Metal bands hold an underwater vehicle's hull down on two plastic decks. Each band end sits on two M5 studs that rise through the deck. Design the piece under the deck that holds one pair of studs.

- The deck is 10 mm HDPE with two 5.5 mm holes, 17 mm apart, and a 2.5 mm pilot hole midway for a 2.9 mm tapping screw.
- From that midpoint the deck's free edge is 21.5 mm away on one side, and a side plate 22.5 mm away on the other.
- The studs are bought, in stainless steel 316 with ribbed heads.
- Lock nuts are run on from above, with up to 1.6 N m. Nobody can hold the studs from below.
- Pull: up to 180 N on the pair.
- Fresh water. Twelve a year.

The studs must stand still while their nuts turn, so I clinch both into one plate. A plate with two studs through two deck holes can't rotate: 1.6 N m over 17 mm puts 94 N sideways on each.

Clinching needs a sheet softer than the stud, so that it flows into the ribs. Aluminium 5052-H32 does this; stainless sheet would not. It is anodised against the water.

The plate is laser-cut, 33 x 20 mm and 3.04 mm thick, with corners of 4 mm. It stays 5 mm inside the deck's edge. It bears on nearly 600 mm² of HDPE, so 180 N makes only 0.3 MPa.

The two 5 mm stud holes are drilled to size, since the clinch depends on their fit. A 3.2 mm hole between them takes one tapping screw, which keeps the plate up until the band is on.

The part in CadQuery (millimetres):

```python
"""Stud plate. Lies under a deck with two studs clinched in it, so that they can't turn with their nuts. It is aluminium, which flows into the harder studs' ribs."""

import cadquery as cq

CLEAR = {2.2: 2.6, 2.5: 2.7, 2.9: 3.2, 3: 3.4, 4: 4.5, 4.2: 4.5, 5: 5.5}
DECK_CORNER = 4
STUD_X = (99, 116)
STUD_PLATE = (33, 20)
STUD_PLATE_T = 3.04
STUD_D = 5


def span(ends):
    return ends[1] - ends[0]


plate = (
    cq.Workplane("XY")
    .box(*STUD_PLATE, STUD_PLATE_T, centered=(True, True, False))
    .edges("|Z")
    .fillet(DECK_CORNER)
    .faces(">Z")
    .workplane(origin=(0, 0, 0))
    .tag("top")
    .pushPoints([(-span(STUD_X) / 2, 0), (span(STUD_X) / 2, 0)])
    .hole(STUD_D)
    .workplaneFromTagged("top")
    .hole(CLEAR[2.9])
)

result = plate
```
